This cross wall ties the bow of a small underwater robot together and carries its front equipment. Two are needed a year. Datum: hull centreline, y across, z up.

- Side plates: inner faces at y ±135; M5 screws enter at z 40, -43 and -115.
- Hand slots in those plates span z 60 to 92, and fingers need 20 mm behind them.
- Thruster and camera clamps, M5: front face at y ±40, z -30 and at y 40 and 120, z -95; rear face at y -3, z ±40.
- Forward camera: 50 mm cap on the front face at y -90, z -85, two M4 screws at ±17 in y, and an 18 mm cable fitting in its middle.
- Foam rests on top at z 75, with M5 bolts at y ±80.
- Payload of 1.5 kg hangs at z -130 on M5 screws at y ±18.
- Each thruster pushes 49 N either way, 62 mm off the face; its clamp foot is 20 mm wide along the thrust.
- A camera lead passes near y 80, z 20. Water should pass too. Pool and harbour.

Screws enter this wall from both faces and from all four edges, so its thickness comes first. At 12 mm, an M5 thread in the edge keeps 3.5 mm on each side. Polypropylene sheet suits it: it doesn't corrode and weighs nothing in water. The outline and face holes are routed in one setting, and the edge threads, 17 deep, are made in a jig.

A thruster's 49 N at 62 mm is 3 N m. Over half the clamp foot's width, 10 mm, that pulls 150 N on each of two screws. Spread over π × 5 × 11 mm² of filled thread, it is 0.9 MPa, so threads straight in the plastic will do.

The upper corners step in from y 135 to 116 and slope on to 100, which clears the fingers behind the hand slots. Two windows of 76 x 56 and one of 70 x 40 let water through, and one of them passes the camera lead. A 20 mm hole clears the forward camera's cable fitting.

CAD program (build123d, mm):

```python
"""Bow bulkhead, drawn flat: x here is the brief's y, y is its z, and z runs aft from the front face.

Many of the sizes below belong to other pieces of the robot, and don't shape this one.
"""

import math
from build123d import *

FINE = 1.5  # pitch of all threads from M12 up
PITCH = {3: 0.5, 4: 0.7, 5: 0.8, 6: 1, 12: FINE, 20: FINE}
CLEAR = {3: 3.4, 4: 4.5, 5: 5.5}
GLAND = {2: (1.6, 2.7, 0.6), 2.5: (2, 3.3, 0.8), 3.5: (2.8, 4.7, 1.2)}  # O-ring cord: depth under the bore, width of the groove, rise of the lead-in
ENTRY = GLAND[2][2]
PLATE_T, INNER = 10, 135
OUTER = INNER + PLATE_T
BOW_X = -408
ARCH_LUGS = [(-129, 36), (152, 0)]  # screw, and the height of the split there
HANDLE = (-371, -250, 76, 32)
FINGER_Y = 104  # the foam stands back to here behind the hand slots; the bulkhead's edge slopes from 12 outside this to 4 inside it
BULKHEAD_T = 12
BOW_WALL_X, BOW_WALL_Z, BOW_WALL_SCREWS = -284, (-130, 75), (40, -43, -115)
STERN_WALL_SCREWS = (-38, -100)
END_SCREWS = (0, 55)
WING_Z = -92
WING_SCREWS = (256, 322)
SKEG_SCREWS = (280, 296)
FRAME_THREAD = 17
BOW_FOAM_BOLTS = [(BOW_WALL_X + BULKHEAD_T / 2, y) for y in (-80, 80)]
CAP_T = 12
HUB_H = 41
HUB_SCREW_R = 73
PORT_SPOT = 20
COVER_SCREW_R = 60.5
TRAY_T = 2
TRAY_HALF = 82
BLOCK = 20
TRAY_SCREW = (TRAY_HALF - TRAY_T - BLOCK / 2, -37)
DRIVER_R = 79
DRIVER_HOLES = [(-18.5, 0), (18.5, 0)]
DRIVER_ANGLES = (135, 180, 90, 45, 0)
REAR_BORE_R = 24
FRONT_BORE_R = 21.5
DUCT_Z = (76, 142)
STRUT_Z = 83
STRUT_ANGLES = (90, 210, 330)
PLUG_SCREW = 5
PLUG_ANGLES = (30, 150, 270)
CLAMP_H = 62
CLAMP_STEM = (-16, 4)
CLAMP_SCREW_X = 40
CLAMP_JAW = (24, -38)
PINCH_Y = -29.5
BOW_HEAVE = (BOW_WALL_X - CLAMP_H, 0, -30)
SWAY = (BOW_WALL_X + BULKHEAD_T + CLAMP_H, DUCT_Z[1] - OUTER, 0)
CAN_BORE_R = 21
PORT_CAP_T = 12
PORT_CAP_SCREW_X = 17
CAN_ANGLES = (25, 155, 270)  # uneven, so that a tube goes onto its cap one way only
FORWARD_CAMERA = (BOW_WALL_X, -90, -85)
DOWN_CAMERA = (BOW_HEAVE[0], 80, -95)
TRIM_PITCH = 36
BEACON_FOOT_H = 35
BEACON_FLOOR = 52
BEACON_SCREW_R = 26
BEACON_POST_R = 19
FOOT_W = 30
FOOT_SCREWS = (30, -15)
HOLDER_T = 12
HOLDER_REACH = 18
DOWN = (Align.CENTER, Align.CENTER, Align.MAX)


def polar(r, angle):
    return r * math.cos(math.radians(angle)), r * math.sin(math.radians(angle))


def facing(point, way):
    """The place of a hole or screw whose mouth looks that way."""
    return Location(Plane(origin=point, z_dir=way))


def on_circle(r, z, count, start=0, way=1):
    return [facing((*polar(r, start + 360 * k / count), z), (0, 0, way)) for k in range(count)]


def radial(r, z, angles):
    return [facing((*polar(r, a), z), (*polar(1, a), 0)) for a in angles]


def bored(d, depth):
    Cylinder(d / 2, depth, align=DOWN, mode=Mode.SUBTRACT)


def tapped(m, depth):
    """A blind thread, with three pitches of its core hole beyond it."""
    bored(m, depth)
    bored(m - PITCH[m], depth + 3 * PITCH[m])


def tap_all(threads):
    for m, depth, places in threads:
        with Locations(*places):
            tapped(m, depth)


def outline(*corners):
    """A flat outline; a third number rounds that corner."""
    with BuildSketch() as sketch:
        Polygon(*[c[:2] for c in corners], align=None)
        for x, y, *radius in corners:
            if radius:
                fillet(sketch.vertices().sort_by_distance((x, y, 0))[0], radius[0])
    return sketch.sketch


PINCH = facing((CLAMP_JAW[0], PINCH_Y, 0), (1, 0, 0))
SIDE_PLATE_EDGE = ([facing((BOW_X, z, PLATE_T / 2), (-1, 0, 0)) for z in END_SCREWS] + [facing((x, z, PLATE_T / 2), (0, 1, 0)) for x, z in ARCH_LUGS]
                   + [facing((x, WING_Z - PLATE_T, PLATE_T / 2), (0, 1, 0)) for x in WING_SCREWS])
BOW_WALL_THREADS = [p for s in (-CLAMP_SCREW_X, CLAMP_SCREW_X) for p in ((BOW_HEAVE[1] + s, BOW_HEAVE[2]), (SWAY[1], SWAY[2] + s), (DOWN_CAMERA[1] + s, DOWN_CAMERA[2]))]
BOW_WALL_CAMERA = [(FORWARD_CAMERA[1] + s, FORWARD_CAMERA[2]) for s in (-PORT_CAP_SCREW_X, PORT_CAP_SCREW_X)]
PAYLOAD_THREADS = [facing((s * TRIM_PITCH / 2, BOW_WALL_Z[0], BULKHEAD_T / 2), (0, -1, 0)) for s in (-1, 1)]
BOW_WALL_EDGE = ([facing((s * INNER, z, BULKHEAD_T / 2), (s, 0, 0)) for s in (-1, 1) for z in BOW_WALL_SCREWS]
                 + [facing((y, BOW_WALL_Z[1], BULKHEAD_T / 2), (0, 1, 0)) for _, y in BOW_FOAM_BOLTS] + PAYLOAD_THREADS)
STERN_WALL_EDGE = [facing((s * INNER, z, BULKHEAD_T / 2), (s, 0, 0)) for s in (-1, 1) for z in STERN_WALL_SCREWS]
SKEG_EDGE = [facing((x, WING_Z - PLATE_T, PLATE_T / 2), (0, 1, 0)) for x in SKEG_SCREWS]
DRIVERS = [Location(Plane(origin=(*polar(DRIVER_R, 180 - a), 0), x_dir=(*polar(1, 270 - a), 0), z_dir=(0, 0, -1))) for a in DRIVER_ANGLES]
CAP_THREADS = [(4, 6.5, on_circle(HUB_SCREW_R, CAP_T, 6, 30)),
               (3, 6.5, [d * Pos(x, y) for d in DRIVERS for x, y in DRIVER_HOLES]), (4, 7.1, [facing((s * TRAY_SCREW[0], TRAY_SCREW[1], 0), (0, 0, -1)) for s in (-1, 1)])]
HUB_THREADS = on_circle(COVER_SCREW_R, HUB_H, 4, 30)
CABLE_CAP_THREADS = radial(REAR_BORE_R + ENTRY, PLUG_SCREW, PLUG_ANGLES)
NOSE_THREADS = radial(FRONT_BORE_R + ENTRY, STRUT_Z, STRUT_ANGLES)
PORT_CAP_THREADS = radial(CAN_BORE_R + ENTRY, PLUG_SCREW, CAN_ANGLES)
PORT_CAP_MOUNTS = on_circle(PORT_CAP_SCREW_X, -PORT_CAP_T, 2, way=-1)
BEACON_HOLES = on_circle(BEACON_SCREW_R, BEACON_FOOT_H, 4, 45, way=-1)
BEACON_POSTS = on_circle(BEACON_POST_R, BEACON_FLOOR, 3, 0)
FOOT_THREADS = [facing((0, z, FOOT_W / 2), (1, 0, 0)) for z in FOOT_SCREWS]
HOLDER_THREAD = facing((0, -HOLDER_REACH, HOLDER_T / 2), (0, -1, 0))
PINCH_THREAD = PINCH * Pos(0, 0, CLAMP_STEM[1] - CLAMP_JAW[0])
BLIND_THREADS = {  # size, depth, places
    "side plate": [(5, FRAME_THREAD, SIDE_PLATE_EDGE)], "bow bulkhead": [(5, FRAME_THREAD, BOW_WALL_EDGE)], "stern bulkhead": [(5, FRAME_THREAD, STERN_WALL_EDGE)],
    "clamp": [(4, 15.5, [PINCH_THREAD])], "end cap": CAP_THREADS, "hub": [(4, 9.5, HUB_THREADS)], "cable cap": [(3, 8, CABLE_CAP_THREADS)], "nose": [(3, 9, NOSE_THREADS)],
    "port cap": [(3, 8, PORT_CAP_THREADS), (4, 9.5, PORT_CAP_MOUNTS)], "beacon body": [(4, 8.5, BEACON_HOLES), (3, 7, BEACON_POSTS)],
    "mast foot": [(5, 11.5, FOOT_THREADS)], "hydrophone holder": [(4, 11, [HOLDER_THREAD])], "skeg": [(5, FRAME_THREAD, SKEG_EDGE)]}

(low, high), fingers = BOW_WALL_Z, HANDLE[2] - HANDLE[3] / 2 - 4
half = [(INNER, low, 2), (INNER, fingers, 2), (FINGER_Y + 12, fingers, 12), (FINGER_Y - 4, high, 4)]
with BuildPart() as wall:
    with BuildSketch():
        add(outline(*half, *[(-y, z, r) for y, z, r in half[::-1]]))
        with Locations((-68, 14), (68, 14)):
            RectangleRounded(76, 56, 14, mode=Mode.SUBTRACT)
        with Locations((-15, -85)):
            RectangleRounded(70, 40, 14, mode=Mode.SUBTRACT)
        for d, places in ((5, BOW_WALL_THREADS), (CLEAR[4], BOW_WALL_CAMERA), (PORT_SPOT, [FORWARD_CAMERA[1:]])):
            with Locations(*places):
                Circle(d / 2, mode=Mode.SUBTRACT)
    extrude(amount=BULKHEAD_T)
    tap_all(BLIND_THREADS["bow bulkhead"])

result = wall.part
```
